- What it does: keeps a drone's slide-in battery from rattling or sliding back out. There is no latch.
- Above it: a flat plate, 10 mm wide and 15 mm long, to which it is fixed.
- Below it: the battery's flat top, 11.2 mm wide, 2.5 mm under the plate once the pack is in. The pack rests on a rigid floor. Some packs are 0.4 mm thinner.
- Motion: the battery's nose arrives from the rear, parallel to the plate, and passes under the pad's whole length. It is pushed by hand and comes out the same way at every pack change.
- Load: 7 g of pack and plug in a 50 g bump, so 3.4 N toward the rear.
- Indoor use; 300 a year.

Friction has to do the holding, so the pad must stay squeezed, even on a thin pack. Foam 3.8 mm thick in a 2.5 mm gap is compressed by a third. I estimate 4 to 5 N of hold from that, and about 3.5 N on a pack 0.4 mm thinner, which only just covers the 3.4 N. Both need a test.

A square rear end would catch the battery's nose and peel the pad off its plate. So the rear starts at 1.8 mm, 0.7 mm clear of the incoming pack, and rises to full thickness over 4.5 mm.

I cut the side profile from 10 mm sheet, so the sheet's thickness becomes the pad's width. The bevel is then simply part of the outline and needs no second cut. The 15 mm length fills the plate.

The part in CadQuery (millimetres):

```python
"""Foam pad. Presses the battery down on the cradle's floor; its rear end is bevelled, so that the battery's nose slides under it. It lies on its side."""

import cadquery as cq

FOAM_W = 10
FOAM_L = 15
FOAM_T = 3.8
FOAM_BEVEL_L = 4.5
FOAM_NOSE = 1.8

pad = (
    cq.Workplane("XY")
    .polyline([(0, 0), (0, FOAM_NOSE), (-FOAM_BEVEL_L, FOAM_T), (-FOAM_L, FOAM_T), (-FOAM_L, 0)])
    .close()
    .extrude(FOAM_W)
)

result = pad
```
